Two arms carry the sliding bar that supports a router; 6,000 a year. Datum: the plane the bar slides on, at the wall the arm hangs on.

- Lock, 6.5 above: a peg 10.8 wide with flats 8.8 apart reaches 5 into the arm. An 8 mm spring, 5 long, sits ahead of it. Its M6 screw seats 14 from the wall and pulls 3.3 kN. The peg lies in the wall's keyhole, 11 wide, with a 16 opening centred 14.6 above.
- An upright oblong hole in the wall, 8.1 wide and from 28.5 to 47.5 below, takes an 8 mm dowel. The arm drops 8 as it is hung. The wall ends 61.5 below.
- The bar's clamping screws have 13 × 3 heads on 8.5 necks, gripping 4 below the datum with 330 N. They drop in from above, slide at least 100 and are set from below with a key.
- Load: 200 N down on one arm, up to 157 out.
- The user must be able to tilt the arm both ways to level the bar.
- Room: 15 each side, 190 out.

The load's moment, 200 × 157 = 31.4 N·m, has to end as a pull on the peg and a push on the wall. A leg reaches 59 mm down and carries two M4 set screws at 53 mm. With a lever of 59.5 mm the peg sees about 530 N, well under the screw's 3.3 kN.

The back touches the wall on a land 8 to 16 mm up, on both sides of the keyhole and above the peg's centre. Below the land it is 0.3 mm clear, and the draft opens this to 1.3 mm at the leg's foot. The lock therefore always presses the set screws home, and they tilt the arm either way. They stand 5.5 mm each side of the middle, clear of the dowel's oblong hole.

The arm is 22 mm wide and 171 mm long. Its track is a 9 mm slot between 4 mm lips, with a 16 mm opening at the tip for the heads. The channel below is open, for the key and for the die.

Die casting in A380 gives channel, leg and lug in one shot. Track, lips and the lug's front and back are milled.

The model, in CadQuery:

```python
"""Support arm."""

import cadquery as cq

SIDES = (-1, 1)
STOCK = 0.5  # on cast faces that are milled
DRAFT, SHORT_DRAFT = 1, 3  # on deep and on shallow cast walls
M4 = 4
CLEAR_M6 = 6.6
PEG_D = 10.8
PEG_L = 9
PEG_POCKET, POCKET_DEPTH = (11.2, 9, 2), 5.5  # keeps the peg from turning
KEYHOLE_SLOT = 11
PEG_SAG = (KEYHOLE_SLOT - PEG_D) / 2  # the peg lies in its keyhole, and the arm rests on its upper flat
GRIP = 4
LOCK_SEAT = 14
PEG_SPRING_L = 5
PEG_SPRING_BORE, PEG_SPRING_DEPTH = 8.5, PEG_L - GRIP + PEG_SPRING_L
ARM_W = 22
ARM_L = 171
ARM_H = 19
ARM_R = 8
TRACK_W, TRACK_LIP, ENTRY_D, ENTRY_Y = 9, 4, 16, -160
TRACK_FROM, HEAD_SLOT_W, HEAD_SLOT_H = -41, 14, 4  # milled under the lips, so that the grip is the same everywhere
LUG_H, LUG_R, LUG_T, ARM_PEG_Z, ARM_PARTING, RIM_R = 16, 3, LOCK_SEAT, 6.5, -1.5, 1.5
LAND_Z = 8  # the arm bears only above its peg, so the lock keeps the levelling screws loaded and they tilt it both ways
ARM_CHANNEL, LEG_H, LEG_D, LEG_WALL, LEG_GAP, GUSSET_R = 14.4, 59, 22, 7, 0.3, 40
LUG_CORE, LUG_CORE_Y, LUG_CORE_Z = (12.5, 5, 1.5), -10.5, -1.5  # cored from the channel
ARM_POCKET_Z = ARM_PEG_Z - PEG_SAG
DOWEL_BORE = 7.97
DOWEL_Z = -42
LEVELS = [(s * 5.5, -53) for s in SIDES]


def arm_envelope():
    """The casting's outside, parted just under the rounded rim."""
    parting = cq.Workplane("XY", origin=(0, 0, ARM_PARTING))
    plan = (
        cq.Sketch()
        .push([(0, -(ARM_L + LEG_GAP) / 2)])
        .rect(ARM_W, ARM_L - LEG_GAP)
        .reset()
        .vertices("<Y")
        .fillet(ARM_R)
    )
    rim = (
        parting.placeSketch(plan)
        .extrude(STOCK - ARM_PARTING)
        .faces(">Z")
        .edges("not >Y")
        .fillet(RIM_R)
    )
    body = parting.placeSketch(plan).extrude(-LEG_H - ARM_PARTING, taper=DRAFT)
    under = (
        cq.Workplane("YZ")
        .polyline([(-2 * ARM_L, -ARM_H), (-2 * ARM_L, -LEG_H), (-LEG_WALL, -LEG_H), (-LEG_D, -ARM_H)])
        .close()
        .extrude(ARM_W, both=True)
        .faces(">Z")
        .edges(">Y")
        .fillet(GUSSET_R)
    )
    lug = (
        parting.center(0, -LUG_T / 2)
        .rect(ARM_W, LUG_T + 2 * STOCK)
        .extrude(LUG_H - ARM_PARTING, taper=DRAFT)
        .faces(">Z")
        .edges("|Y")
        .fillet(LUG_R)
    )
    return rim.union(body).cut(under).union(lug)


def arm_casting():
    channel_plan = (
        cq.Sketch()
        .push([(0, (ENTRY_Y - ARM_CHANNEL / 2 - LEG_WALL) / 2)])
        .rect(ARM_CHANNEL, ARM_CHANNEL / 2 - ENTRY_Y - LEG_WALL)
        .reset()
        .vertices("<Y")
        .fillet(7)
        .reset()
        .vertices(">Y")
        .fillet(1.5)
    )
    channel = (
        cq.Workplane("XY", origin=(0, 0, -TRACK_LIP - STOCK))
        .placeSketch(channel_plan)
        .extrude(-LEG_H, taper=-DRAFT)
        .faces(">Z")
        .edges()
        .fillet(0.6)
    )
    core_w, core_h, core_r = LUG_CORE
    core = (
        cq.Workplane("XY", origin=(0, LUG_CORE_Y, LUG_CORE_Z))
        .placeSketch(cq.Sketch().rect(core_w, core_h).vertices().fillet(core_r))
        .extrude(-TRACK_LIP, taper=-SHORT_DRAFT)
        .faces(">Z")
        .edges()
        .fillet(1)
    )
    return arm_envelope().cut(channel).cut(core)


# the lug's face
arm = arm_casting().cut(
    cq.Workplane("XY").box(2 * ARM_W, ARM_L, 2 * LEG_H, centered=(True, False, True))
)
# the track and the lug's front
arm = arm.cut(
    cq.Workplane("XY", origin=(0, -LUG_T - ARM_L, 0))
    .box(2 * ARM_W, ARM_L, 2 * LUG_H, centered=(True, False, False))
)
track_y, track_l = (TRACK_FROM + ENTRY_Y) / 2, TRACK_FROM - ENTRY_Y
arm = arm.cut(
    cq.Workplane("XY").center(0, track_y).slot2D(track_l + TRACK_W, TRACK_W, 90).extrude(-ARM_H)
)
arm = arm.cut(cq.Workplane("XY").center(0, ENTRY_Y).circle(ENTRY_D / 2).extrude(-ARM_H))
arm = arm.cut(
    cq.Workplane("XY", origin=(0, track_y, -TRACK_LIP))
    .slot2D(track_l + HEAD_SLOT_W, HEAD_SLOT_W, 90)
    .extrude(-HEAD_SLOT_H)
)
# the relief under the land
arm = arm.cut(
    cq.Workplane("XY", origin=(0, -LEG_GAP, LAND_Z - LUG_H))
    .box(2 * ARM_W, LUG_T, LUG_H, centered=(True, False, False))
)
pocket_w, pocket_h, pocket_r = PEG_POCKET
arm = arm.cut(
    cq.Workplane("XZ")
    .center(0, ARM_POCKET_Z)
    .rect(pocket_w, pocket_h)
    .extrude(POCKET_DEPTH)
    .edges("|Y")
    .fillet(pocket_r)
)
arm = arm.cut(
    cq.Workplane("XZ").center(0, ARM_PEG_Z).circle(PEG_SPRING_BORE / 2).extrude(PEG_SPRING_DEPTH)
)
for d, places in (CLEAR_M6, [(0, ARM_PEG_Z)]), (DOWEL_BORE, [(0, DOWEL_Z)]), (M4, LEVELS):
    arm = arm.cut(cq.Workplane("XZ").pushPoints(places).circle(d / 2).extrude(ARM_L))

result = arm
```
